The crawler's deck needs a brace to the rear of the chassis, and the boards lying open between the rails need a roof against the tether's loop. One piece should do both. y runs forward from the rear axle, z up from the wheels' lowest points, in mm.

Front: the deck's top, z = 177, begins at y = 52 and has 4.5 mm holes at x = ±18, y = 66. Rear: a hoop with its top at z = 108, from y = −160 to −124, has M3 threads at x = ±20, y = −140 and −130. Between them, the mains supply ends at y = −5. Its leads run aft to y = −24, no higher than z = 117.5, and an earth stud at y = −19 reaches z = 110.

The boards cover y = −131 to −12 and are 76 wide. The tether may drag on the rear end with 25 N. You may go back to y = −260. 20 a year.

A single strip can run from hoop to deck if it steps round the supply, so I fold it from 3 mm 5052 with five bends.

From the hoop it runs level at z = 108, ramps up at 30° to 119 and so passes over the leads by 1.5 mm and the stud by 9. It then rises 7 mm behind the supply and reaches the deck through a 45° bevel. Two M4 studs, flush with its upper face, hold it there; four M3 screws hold it on the hoop.

It is 76 mm wide, as the boards are, so it covers them out to their edges. A strip of 58 mm would be wide enough for the screws and studs, but would leave 9 mm open to the tether on each side. It reaches back to y = −226. There, 25 N on the end bends it most at the front edge of the 28 mm wide window: 25 × 50 / 72 = 17 MPa, which is low.

It also has three slots and two 3 mm holes. The rear corners are rounded to 5 mm, and the strip is powder-coated white.

The model, in FreeCAD:

```python
"""Tail."""

import math
import FreeCAD as App
import Part
from FreeCAD import Vector

BEAM_T = 8
BEAM_Z = 71
RAIL_Z1 = BEAM_Z + BEAM_T
POST_H = 15
PLATE_T = 3
PLATE_Z = RAIL_Z1 + POST_H + PLATE_T  # its top
DECK_H = 80
DECK_Z = PLATE_Z + DECK_H  # its top
TAIL_T, TAIL_R, TAIL_W, TAIL_CORNER = 3, 3, 76, 5  # as wide as the boards under it
TAIL_Y0, TAIL_Y1, TAIL_Z = -226, 76, 108
RISER_Y, STEP_Y, STEP_Z, RAMP, BEVEL = -12, -28, 119, 30, 11
RAMP_Y = STEP_Y - (STEP_Z - TAIL_Z) / math.tan(math.radians(RAMP))
TAIL_LINE = [(TAIL_Y0, TAIL_Z), (RAMP_Y, TAIL_Z), (STEP_Y, STEP_Z), (RISER_Y, STEP_Z), (RISER_Y, DECK_Z - BEVEL), (RISER_Y + BEVEL, DECK_Z), (TAIL_Y1, DECK_Z)]
CROSS_SLOT_W, CROSS_SLOT_L = 30, 6
LONG_SLOT_X, LONG_SLOT_Y, LONG_SLOT_W, LONG_SLOT_L, SLOT_CORNER = 8, -77, 8, 32, 1
TIE_HOLE, TIE_HOLE_Y = 3, -56
TAIL_WINDOW_Y, TAIL_WINDOW_W, TAIL_WINDOW_L = -187, 28, 22
TAIL_STUDS = [(x, 66) for x in (-18, 18)]  # flush under the paint
HOOP_Y = -142
TAIL_SCREWS = [(x, HOOP_Y + y) for x in (-20, 20) for y in (2, 12)]
CLEAR = {2.5: 2.7, 3: 3.4, 4: 4.5, 5: 5.5}


def turns(line):
    """The angle at each corner of a line, left turns positive."""
    ways = [math.atan2(b[1] - a[1], b[0] - a[0]) for a, b in zip(line, line[1:])]
    return [(math.degrees(b - a) + 180) % 360 - 180 for a, b in zip(ways, ways[1:])]


def rounded_line(points, radii):
    """The edges of an open line with an arc at each corner."""
    edges, start = [], points[0]
    for a, p, b, r in zip(points, points[1:], points[2:], radii):
        u, v = (a - p).normalize(), (b - p).normalize()
        half = u.getAngle(v) / 2
        reach = r / math.tan(half)
        middle = p + (u + v).normalize() * (r / math.sin(half) - r)
        edges.append(Part.LineSegment(start, p + u * reach).toShape())
        edges.append(Part.Arc(p + u * reach, middle, p + v * reach).toShape())
        start = p + v * reach
    edges.append(Part.LineSegment(start, points[-1]).toShape())
    return edges


def bent_section(x, line, thickness, radius):
    """The section at x of a bent strip that lies to the left of line; radius is the inner one."""
    corners, angles = [Vector(x, y, z) for y, z in line], turns(line)
    lefts = [Vector(1, 0, 0).cross((b - a).normalize()) for a, b in zip(corners, corners[1:])]
    shifts = [lefts[0], *((a + b) * (1 / (1 + a.dot(b))) for a, b in zip(lefts, lefts[1:])), lefts[-1]]
    other = [p + shift * thickness for p, shift in zip(corners, shifts)]
    edges = rounded_line(corners, [radius + thickness * (a > 0) for a in angles])
    edges.append(Part.LineSegment(corners[-1], other[-1]).toShape())
    edges += rounded_line(other[::-1], [radius + thickness * (a < 0) for a in angles[::-1]])
    edges.append(Part.LineSegment(other[0], corners[0]).toShape())
    return Part.Face(Part.Wire(edges))


def slot(w, l, corner):
    """A cutter for a rounded slot, standing out on both sides of a sheet that lies on z = 0."""
    box = Part.makeBox(w, l, 3 * TAIL_T, Vector(-w / 2, -l / 2, -TAIL_T))
    return box.makeFillet(corner, [e for e in box.Edges if e.BoundBox.ZLength > TAIL_T])


def hole(d, x, y, z):
    """A cutter for a hole, standing out on both sides of a sheet that lies on z."""
    return Part.makeCylinder(d / 2, 3 * TAIL_T, Vector(x, y, z - TAIL_T))


tail = bent_section(-TAIL_W / 2, TAIL_LINE, TAIL_T, TAIL_R).extrude(Vector(TAIL_W, 0, 0))
end_corners = [e for e in tail.Edges if abs(e.CenterOfMass.y - TAIL_Y0) < 0.01 and abs(e.CenterOfMass.x) > 1]
tail = tail.makeFillet(TAIL_CORNER, end_corners)

ramp = App.Placement(Vector(0, (RAMP_Y + STEP_Y) / 2, (TAIL_Z + STEP_Z) / 2), App.Rotation(Vector(1, 0, 0), RAMP))
cuts = [slot(CROSS_SLOT_W, CROSS_SLOT_L, SLOT_CORNER).transformed(ramp.toMatrix())]
for x in (-LONG_SLOT_X, LONG_SLOT_X):
    cuts.append(slot(LONG_SLOT_W, LONG_SLOT_L, SLOT_CORNER).translated(Vector(x, LONG_SLOT_Y, TAIL_Z)))
    cuts.append(hole(TIE_HOLE, x, TIE_HOLE_Y, TAIL_Z))
cuts.append(slot(TAIL_WINDOW_W, TAIL_WINDOW_L, 2 * SLOT_CORNER).translated(Vector(0, TAIL_WINDOW_Y, TAIL_Z)))
cuts += [hole(CLEAR[3], x, y, TAIL_Z) for x, y in TAIL_SCREWS]
cuts += [hole(4, x, y, DECK_Z) for x, y in TAIL_STUDS]

result = tail.cut(cuts)
Part.show(result)
```
